- The piston turns air pressure into thrust in a 12 mm H8 bore, up to 0.8 m/s.
- Datum: its rear face, z forward.
- Rear: a magnet holder seats here, with a 4.9 mm pilot 0.8 mm long. An 11 × 8 mm ring magnet lies around the joint and must be shut in. The magnet is read from outside.
- Front: a 5.96 mm rod ends at z = 4.85, tapped M3, with a 4.5 × 1 mm O-ring 1.55 mm from its end.
- An M3 screw from the rear clamps holder, piston and rod with 1 N m.
- Carried on it: a double-acting seal 12 × 8 × 1.6 mm, a slit wear ring 12 × 10.5 × 2 mm, and a front cushion ring with a 7.6 mm lip 0.7 mm thick, opening to 8.5 mm. The cushion seats at z = 6.45.
- Loads: 113 N thrust; about 350 N push or pull from the rod at the stops.
- 3,000 a year.

Steel would draw off the magnet's field, so the piston is turned from aluminium 6061-T6. Rod socket, body and both grooves are cut in one chucking, which keeps seal and wear ring true to the rod.

The body is 11.7 mm across, so the wear ring touches the bore and the metal does not. Three 0.8 mm lands separate a seal groove 1.85 mm wide and a wear ring groove 2.2 mm wide.

In front, a 7.6 mm neck and an 8.4 mm bead let the cushion snap on without glue. The rod socket runs 3 mm deep, through this neck and into the body, so it adds no length. Push goes through the socket's floor into the rod, and pull goes through the screw.

At the rear, a 5 mm recess 1 mm deep centres the holder. It is 0.2 mm deeper than the pilot, so the flat faces meet first.

The part in FreeCAD (millimetres):

```python
"""Piston."""

from math import radians, tan

import FreeCAD as App
import Part
from FreeCAD import Vector

ROD_D = 6
LEAD_ANGLE = 30  # of the rod socket's lead-in, to the axis
PISTON_D, PISTON_LAND, PISTON_CHAMFER = 11.7, 0.8, 0.3
NECK_D, NECK_L, BEAD_D, BEAD_L = 7.6, 0.9, 8.4, 0.5  # the front cushion snaps over the bead
SEAL_GROOVE_D = 8
SEAL_GROOVE_W = 1.85
WEAR_RING_BORE = 10.5
WEAR_RING_W = 2
PILOT_D = 5
PILOT_L = 0.8
GROOVE_PLAY = 0.2
PISTON_HOLE = 3.2
PISTON_SOCKET = 3
PISTON_MOUTH = 6.6
HUB_L = NECK_L + BEAD_L
WEAR_GROOVE_W = WEAR_RING_W + GROOVE_PLAY
PISTON_BODY = 3 * PISTON_LAND + SEAL_GROOVE_W + WEAR_GROOVE_W
PISTON_L = PISTON_BODY + HUB_L
PILOT_RECESS = PILOT_L + GROOVE_PLAY
SEAL_AT = PISTON_LAND + SEAL_GROOVE_W / 2
WEAR_AT = PISTON_BODY - PISTON_LAND - WEAR_GROOVE_W / 2


def half_section(points):
    """The half section of a round feature, from (diameter, z) corners."""
    corners = [Vector(d / 2, 0, z) for d, z in points]
    return Part.Face(Part.makePolygon(corners + corners[:1]))


def lead_length(wide, narrow):
    return (wide - narrow) / 2 / tan(radians(LEAD_ANGLE))


# Neck and bead, over which a cushion snaps
hub = [
    (NECK_D, PISTON_BODY),
    (NECK_D, PISTON_BODY + NECK_L),
    (BEAD_D, PISTON_BODY + NECK_L),
    (BEAD_D, PISTON_L - PISTON_CHAMFER),
    (BEAD_D - 2 * PISTON_CHAMFER, PISTON_L),
]

# Its origin is the rear face, on which the magnet holder seats; the rod enters at the top
body = [(PISTON_D - 2 * PISTON_CHAMFER, 0), (PISTON_D, PISTON_CHAMFER)]

# Grooves for seal and wear ring
for d, width, middle in ((SEAL_GROOVE_D, SEAL_GROOVE_W, SEAL_AT), (WEAR_RING_BORE, WEAR_GROOVE_W, WEAR_AT)):
    low, high = middle - width / 2, middle + width / 2
    body += [(PISTON_D, low), (d, low), (d, high), (PISTON_D, high)]

body += [(PISTON_D, PISTON_BODY - PISTON_CHAMFER), (PISTON_D - 2 * PISTON_CHAMFER, PISTON_BODY)]

# Rod socket, screw hole, and the recess for the holder's pilot
holes = [
    (PISTON_MOUTH, PISTON_L),
    (ROD_D, PISTON_L - lead_length(PISTON_MOUTH, ROD_D)),
    (ROD_D, PISTON_L - PISTON_SOCKET),
    (PISTON_HOLE, PISTON_L - PISTON_SOCKET),
    (PISTON_HOLE, PILOT_RECESS),
    (PILOT_D, PILOT_RECESS),
    (PILOT_D, PISTON_CHAMFER),
    (PILOT_D + 2 * PISTON_CHAMFER, 0),
]

result = half_section(body + hub + holes).revolve(Vector(0, 0, 0), Vector(0, 0, 1), 360)
Part.show(result)
```
